This is the outer cover of a robot's base, 400 a year. It hides wheels and electronics and carries the dock contacts. Heights are from the floor, the rest from the robot's middle.

- It rests on a steel lid, 388 x 654 mm, top at 218, and lifts off with it. The lid has eight M3 threads: four at ±186 across and ±222 along, four at ±60 across and ±319 along.
- A lidar looks out over it from 227 upwards.
- The tyres' outer faces are at 212.5 to each side and rise to 182. Castors swing to 327 fore and aft, the front ones to 344 when their sprung-free arms rock fully. Both are changed from below.
- Both ends: M4 studs at ±22, heights 113 and 149; a 16 mm receiver at 131.
- Front: two 14 mm sensor probes at ±14, height 178.
- Rear, facing out and up: a 12 mm port in the middle and a 12 mm key switch 105 to the right.
- Left side: a 20 mm charge socket, 180 behind the middle, height 102. Socket and key mustn't turn.
- Knocks from feet and trolleys; 30 K of warming.

One closed shell of this size, 400 times a year, suits thermoforming: a single-sided tool and ABS with a finished wall of 3 mm. The sheet stretches from about 0.32 to 0.59 m², so it starts at 6 mm; a 3 mm sheet would end at 1.6 mm on average. The walls lean in 5.5 mm over 116 mm, about 2.7°, to leave the mould, and the corners have an 85 mm radius.

At 450 x 716 mm it clears a fully raised tyre by almost 5 mm. The lower edge is at 76 mm, so castors and wheels are reached from below. A stepped shoulder gives key and port a face that looks out and up, and ends in a flange on the lid at 221 mm, below the lidar's view.

ABS grows more than steel. At the end screws, 319 mm out, that is 319 x 78e-6 x 30 = 0.75 mm, so the M3 screws sit in 5.5 mm holes with 1.25 mm to spare all round. Their 5.7 mm heads hardly cover such a hole, so each gets a 9 mm washer. The wall holes are drilled in a jig; key and socket get double-D holes that stop them turning.

The part in CadQuery (millimetres):

```python
"""Skirt."""

import math
import cadquery as cq

CLEAR = {3: 3.4, 4: 4.5, 5: 5.5, 6: 6.6, 8: 9}  # clearance holes, ISO 273 medium
SKIRT_SIDE_SCREW, SKIRT_END_SCREW = (186, 222), (60, 319)
COVER_T, COVER_BEND = 3, 3
SKIRT_W, SKIRT_L, SKIRT_R, SKIRT_LOW, SKIRT_TOP = 450, 716, 85, 76, 221
SKIRT_A, SKIRT_B = SKIRT_W / 2 - SKIRT_R, SKIRT_L / 2 - SKIRT_R
SKIRT_LINE = [(SKIRT_R, SKIRT_LOW), (79.5, 192), (74, 195.5), (73, 203), (60, SKIRT_TOP), (38, SKIRT_TOP)]  # the wall leans in for draft
SONAR_Z = 178
SONAR_X = 14
SONAR_HOLE = 14.5
DOCK_EYE_Z, PANEL_HOLE = 131, 16.5
BAR_Z = (113, 149)
STUD_X = 22
KEY_X, KEY_HOLE, SOCKET_Y, SOCKET_Z, SOCKET_HOLE = -105, 12.3, 180, 102, 20.5
KEY_FLATS, SOCKET_FLATS, FLATS_PLAY = 10.5, 18.7, 0.3  # double-D cut-outs keep key switch and charge socket from turning
SKIRT_SCREW_HOLE = 5.5  # room for the plastic to grow


def four(x, y, about=(0, 0)):
    return [(about[0] + i * x, about[1] + j * y) for j in (-1, 1) for i in (-1, 1)]


SKIRT_SCREWS = four(*SKIRT_SIDE_SCREW) + four(*SKIRT_END_SCREW)


def on_skirt(side, along, z):
    """A place on the skirt's outside, with its z axis pointing out."""
    (r0, z0), (r1, z1) = next((a, b) for a, b in zip(SKIRT_LINE, SKIRT_LINE[1:]) if z <= b[1])
    r = r0 + (r1 - r0) * (z - z0) / (z1 - z0)
    turn, reach, x = {"front": (0, SKIRT_B, along), "left": (90, SKIRT_A, along), "rear": (180, SKIRT_B, -along)}[side]
    plane = cq.Plane((x, -reach - r, z), (1, 0, 0), (0, z0 - z1, r0 - r1))
    return cq.Location((0, 0, 0), (0, 0, 1), turn) * cq.Location(plane)


BARS = [on_skirt(side, 0, z) for side in ("front", "rear") for z in BAR_Z]
DOCK_EYES = [on_skirt(side, 0, DOCK_EYE_Z) for side in ("front", "rear")]
SONAR = on_skirt("front", 0, SONAR_Z)
KEY, SERVICE_PORT = (on_skirt("rear", x, (SKIRT_LINE[3][1] + SKIRT_TOP) / 2) for x in (KEY_X, 0))
SOCKET = on_skirt("left", SOCKET_Y, SOCKET_Z)
SKIRT_HOLES = [
    *[(bar * cq.Location((x, 0, 0)), CLEAR[4]) for bar in BARS for x in (-STUD_X, STUD_X)],
    *[(SONAR * cq.Location((x, 0, 0)), SONAR_HOLE) for x in (-SONAR_X, SONAR_X)],
    *[(place, PANEL_HOLE) for place in DOCK_EYES],
    (SERVICE_PORT, KEY_HOLE),
]
SKIRT_KEYED_HOLES = [(KEY, KEY_HOLE, KEY_FLATS + FLATS_PLAY), (SOCKET, SOCKET_HOLE, SOCKET_FLATS + FLATS_PLAY)]


def outline(points):
    """A sketch through corners (x, y, radius), the first of them sharp."""
    at = [cq.Vector(x, y) for x, y, _ in points]
    wire = cq.Workplane("XY").moveTo(at[0].x, at[0].y)
    for k in range(1, len(at)):
        corner, radius = at[k], points[k][2]
        if not radius:
            wire = wire.lineTo(corner.x, corner.y)
            continue
        back, on = (at[k - 1] - corner).normalized(), (at[(k + 1) % len(at)] - corner).normalized()
        half = back.getAngle(on) / 2
        start = corner + back * (radius / math.tan(half))
        middle = corner + (back + on).normalized() * (radius / math.sin(half) - radius)
        end = corner + on * (radius / math.tan(half))
        wire = wire.lineTo(start.x, start.y).threePointArc((middle.x, middle.y), (end.x, end.y))
    return cq.Sketch().face(wire.close().val())


def skins(line, t, bend):
    """Both faces of a sheet that lies to the left of a line, as corners with their radii."""
    at = [cq.Vector(*p) for p in line]
    ways = [(b - a).normalized() for a, b in zip(at, at[1:])]
    near, far = [], []
    for k, corner in enumerate(at):
        a, b = ways[max(k - 1, 0)], ways[min(k, len(ways) - 1)]
        sharp = k in (0, len(at) - 1)
        turn = a.cross(b).z
        across = corner + cq.Vector(-(a + b).y, (a + b).x) * (t / (1 + a.dot(b)))
        near.append((corner.x, corner.y, 0 if sharp else bend + t * (turn > 0)))
        far.append((across.x, across.y, 0 if sharp else bend + t * (turn < 0)))
    return near, far


def bent(line, t, bend):
    """The section of a sheet of even thickness along a line."""
    near, far = skins(line, t, bend)
    return outline(near + far[::-1])


def ring(section, a, b):
    """A section led round a rectangle whose corners' centres lie at +-a, +-b."""
    body = cq.Workplane("XY")
    for turn, (x, y) in zip((0, 90, 180, 270), ((a, b), (b, a), (a, b), (b, a))):
        start = cq.Workplane("XZ", origin=(x, y, 0)).placeSketch(section)
        side = start.extrude(2 * y)
        corner = start.revolve(90, (0, 0, 0), (0, 1, 0))
        for piece in (side, corner):
            body = body.union(piece.rotate((0, 0, 0), (0, 0, 1), turn))
    return body


def double_d(d, flats):
    return cq.Sketch().circle(d / 2).rect(flats, d + 1, mode="i")


part = ring(bent(SKIRT_LINE, COVER_T, COVER_BEND), SKIRT_A, SKIRT_B)
part = part.cut(cq.Workplane("XY").pushPoints(SKIRT_SCREWS).circle(SKIRT_SCREW_HOLE / 2).extrude(SKIRT_TOP))
for place, d in SKIRT_HOLES:
    part = part.cut(cq.Workplane(cq.Plane(place)).circle(d / 2).extrude(-(COVER_T + 1)))
for place, d, flats in SKIRT_KEYED_HOLES:
    part = part.cut(cq.Workplane(cq.Plane(place)).placeSketch(double_d(d, flats)).extrude(COVER_T + 1, both=True))

result = part
```
